Rubber buffers limit the swing of a delivery robot's wheel arms. This part holds one buffer against the frame.
- The buffer is 25 mm across, points down and has an M6 stud. Its axis stands 18 mm out from an upright rib of 3 mm sheet.
- It pushes straight up with 700 N in a full stop; allow for shocks beyond that.
- Two M6 screws come through the rib from its far side, 36 mm apart and 16 mm above the buffer's seat. No spanner reaches the near side.
- A moving motor lead passes 35 mm out from the rib abreast of the buffer, and 33 mm out at 28 mm to one side. Keep 4 mm clear of it.
- Wet floors below.
- Each robot has four: 400 a year.

An angle with one bend is enough: one leg on the rib, one flange over the buffer. The flange is bent hardest where it meets the leg, 15 mm from the buffer's axis. With 56 mm of length and 3 mm of thickness that gives 700 x 15 / 84 mm3 = 125 MPa. The leg is bent harder still across the holes for its two nuts. They leave 38.6 mm of its length, and the buffer's axis is 16.5 mm from the middle of its thickness: 700 x 16.5 / 58 mm3 = 199 MPa. S355 bears 1.8 times that before it yields, which leaves room for shocks; soft aluminium sheet would leave none.

The blank is cut by laser, bent, tumbled and zinc plated against the wet. Two clinch nuts in the leg take the screws, so nobody has to hold a nut. The flange reaches 30.5 mm from the rib, which leaves 4.5 mm to the lead abreast of the buffer. Further along, the lead comes closer, so both outer corners are rounded to 22 mm. The leg is 25 mm high, 9 mm above the screws, and its top edge bears on the rib when the buffer pushes.

The model, in build123d:

```python
"""Stop bracket. Drawn from the buffer's seat. Its flange is round, to leave the motor's lead room."""

import math
from build123d import *

CLEAR = {2.2: 2.4, 3: 3.4, 4: 4.5, 5: 5.5, 6: 6.6, 8: 9}  # ISO 273 clearance holes
CLINCH = {4: (5.4, 7.9, 2), 6: (8.7, 11, 4)}  # self-clinching nuts: shank, body, height
RIB_X = 197
RIB_T = 3
RIB_FACE = RIB_X + RIB_T
ARM_X = 218
BUFFER_D = 25
STOP_T, STOP_L, STOP_LEG, STOP_CORNER, STOP_SCREW_Y, STOP_SCREW_Z = 3, 56, 25, 22, 18, 16
DAMPER_SCREW_Y = 9
SIDES = (1, -1)  # left, right


def facing(x, y, z, heading):
    """A place on an upright face: z points out along the heading, y points up."""
    return Pos(x, y, z) * Rot(0, 0, heading + 90) * Rot(90, 0, 0)


STOP_HOLES, DAMPER_HOLES = ([facing(RIB_X - ARM_X, j * y, STOP_SCREW_Z, 180) for j in SIDES] for y in (STOP_SCREW_Y, DAMPER_SCREW_Y))


def bent(t, *points):
    """The section of a sheet t thick whose middle runs through the points; every bend has an inside radius of t."""
    points = [Vector(point) for point in points]
    lefts = [Vector(0, 0, 1).cross(b - a).normalized() for a, b in zip(points, points[1:])]
    mitres = [(m + n) / (1 + m.dot(n)) * t / 2 for m, n in zip(lefts[:1] + lefts, lefts + lefts[-1:])]
    with BuildSketch() as section:
        Polygon(*[p - m for p, m in zip(points, mitres)], *[p + m for p, m in zip(points, mitres)][::-1], align=None)
        for corner, mitre, before, after in zip(points[1:], mitres[1:], lefts, lefts[1:]):
            inward = mitre * math.copysign(1, before.cross(after).Z)
            fillet(section.vertices().sort_by_distance(corner + inward)[0], t)
            fillet(section.vertices().sort_by_distance(corner - inward)[0], 2 * t)
    return section.sketch


def holes(places, d, depth=8):
    """Holes through the wall that each place lies on."""
    return [place * Solid.make_cylinder(d / 2, 2 * depth, Plane.XY.offset(-depth)) for place in places]


t, leg = STOP_T, RIB_FACE - ARM_X + STOP_T / 2
with BuildPart() as bracket:
    extrude(Plane.XZ * bent(t, (leg, STOP_LEG), (leg, t / 2), (BUFFER_D / 2, t / 2)), STOP_L / 2, both=True)
    fillet(bracket.edges().filter_by(Axis.Z).group_by(Axis.X)[-1], STOP_CORNER)
    Hole(CLEAR[6] / 2)
    add(holes(STOP_HOLES, CLINCH[6][0]), mode=Mode.SUBTRACT)

result = bracket.part
```
